To thread new tape, an operator must take a small roller out of a taping head without tools. The roller turns on a 3 mm ground pin, 40 mm long, and this part holds the pin and is gripped by the fingers.

- It screws into an M6 thread that runs through 6 mm of metal. The inner end of that thread is the datum.
- The roller turns 0.3 mm beyond the datum and must not be rubbed.
- The pin's far end enters a blind hole whose floor is 32.4 mm beyond the datum, and must stop 0.3 mm short of it.
- The pin must come out together with the knob.
- One-way clutches in the roller put up to 0.36 N m on the pin, always in the sense that tightens a right-hand thread.
- Adhesive and solvent wipes reach it.
- One per tool, 100 tools a year.

The pin's place settles the inside. Its far end stands at 32.4 - 0.3 = 32.1 mm, so its near end lies 7.9 mm on the knob's side of the datum. The threaded stub is 5.8 mm long and stops 0.2 mm short of the datum, clear of the roller. That makes the pin's seat 7.7 mm deep. It is reamed 0.02 mm under size, so the pressed pin comes out with the knob and carries the clutches' torque.

The head is 12 mm across and 4.5 mm high, with a knurl for the fingers that the model leaves off. It seats flat on the metal round the thread. A relief 1.2 mm long under the head lets the thread run in fully. The thread is right-handed, so the load tightens it and no lock is needed.

Round the seat, the M6 thread leaves about 0.9 mm of wall at its root. I turn the knob from 303 stainless, which stands the solvent, with thread and seat in one chucking.

The part in build123d (millimetres):

```python
"""Idler knob. Unscrewed by hand, it draws the pin and frees the roller for threading; the clutches' torque tightens it.

z = 0 is the seating face under the head, and z points toward the roller; the inner end of the M6 thread, the datum, is at z = 6.
"""

from math import radians, tan
from build123d import *

POINT = tan(radians(20)) / 2  # height of a 140 degree drill point over its diameter
LEAD_IN = 0.4
TIGHT = 0.02
TAPE_Z = 206
CHEEK_T = 3
ARM_SPAN = 30.4
ARM_Z = TAPE_Z - ARM_SPAN / 2
IDLER_PIN_D = 3
IDLER_PIN_L = 40
IDLER_SEAT = 2
KNOB_D = 12
KNOB_H = 4.5
KNOB_BOSS = 3
KNOB_RELIEF = 1.2
SUB = Mode.SUBTRACT
DOWN = (Align.CENTER, Align.CENTER, Align.MAX)


def outline(*corners):
    """A polygon through (x, y) or (x, y, corner radius)."""
    with BuildSketch(mode=Mode.PRIVATE) as sketch:
        points = [c[:2] for c in corners]
        turning = sum(p[0] * q[1] - p[1] * q[0] for p, q in zip(points, points[1:] + points[:1]))
        Polygon(*(points if turning > 0 else points[::-1]), align=None)
        for corner in corners:
            if len(corner) == 3:
                fillet(sketch.vertices().sort_by_distance((*corner[:2], 0))[0], corner[2])
    return sketch.sketch


def turned(*corners, mode=Mode.ADD):
    """Revolves a half section of (radius, z) about Z."""
    revolve(Plane.XZ * outline(*corners), Axis.Z, mode=mode)


def bored(d, depth):
    Cylinder(d / 2, depth, align=DOWN, mode=SUB)


def seat(d, depth):
    """A fitted bore with a lead-in."""
    bored(d, depth)
    Cone(d / 2, d / 2 + LEAD_IN, LEAD_IN, align=DOWN, mode=SUB)


def drilled(d, depth):
    bored(d, depth)
    with Locations((0, 0, -depth)):
        Cone(0, d / 2, d * POINT, align=DOWN, mode=SUB)


def dowelled(d, depth):
    seat(d, depth)
    drilled(round(d - 0.2, 1), depth + 1)


KNOB_Z = ARM_Z - CHEEK_T - KNOB_BOSS
KNOB_STUB = CHEEK_T + KNOB_BOSS - 0.2
IDLER_PIN_Z = ARM_Z + ARM_SPAN + IDLER_SEAT - 0.3 - IDLER_PIN_L

r = KNOB_D / 2
with BuildPart() as part:
    turned((0, -KNOB_H), (r - 0.5, -KNOB_H), (r, 0.5 - KNOB_H), (r, -0.5), (r - 0.5, 0), (2.4, 0), (2.4, KNOB_RELIEF), (3, KNOB_RELIEF), (3, KNOB_STUB - 0.6), (2.4, KNOB_STUB), (0, KNOB_STUB))
    with Locations((0, 0, KNOB_STUB)):
        dowelled(IDLER_PIN_D - TIGHT, KNOB_Z + KNOB_STUB - IDLER_PIN_Z)

result = part.part
```
